- Carries a satellite receiver above the deck of a small survey boat, upright over the echo sounder.
- Datum: the shoulder of the foot below, z = 0, on the pole's axis.
- Foot: a plug 19.0 mm across and 22 mm long points up from its shoulder.
- Cap: an equal plug points down from a shoulder at z = 186 mm. The receiver's seat is 8 mm higher.
- Both plugs are bonded in.
- Receiver: 0.95 kg, its middle 56 mm above its seat. The worst steady load is the boat lying on its side; knocks come on top.
- Rain, spray and handling by rental customers.
- 100 a year.

Two plugs and a fixed distance call for a plain tube, sawn to 186 mm. I take a stock size, 7/8 inch (22.225 mm) with a 1.5 mm wall, in 6061-T6, tumbled to clear the saw's burrs and anodised.

Its bore is 19.225 mm, so the 19.0 mm plugs have a glue line of 0.11 mm all round over 22 mm of length. The ends are sawn square, because the shoulders bear on them and set the receiver upright.

With the boat on its side, the receiver's middle is 186 + 8 + 56 = 250 mm from the foot. The moment is 0.95 x 9.81 x 250 = 2,330 N mm. The tube's section modulus is 474 mm³, so the stress is 4.9 MPa. The alloy yields at over 200 MPa, and the difference is there for knocks and for people who grab the receiver.

The model, in FreeCAD:

```python
"""Pole."""

import FreeCAD as App
import Part
from FreeCAD import Vector

WELL_FLOOR_Z = 190
PLATE_T = 3.04
PLATE_Z = WELL_FLOOR_Z + PLATE_T
POLE_D = 22.225
POLE_WALL = 1.5
FOOT_H = 6
POLE_CAP_H = 8
RECEIVER_Z = 393
POLE_L = RECEIVER_Z - POLE_CAP_H - PLATE_Z - FOOT_H

pole = Part.makeCylinder(POLE_D / 2, POLE_L)
bore = Part.makeCylinder(POLE_D / 2 - POLE_WALL, POLE_L + 2, Vector(0, 0, -1))
pole = pole.cut(bore)

result = pole
Part.show(result)
```
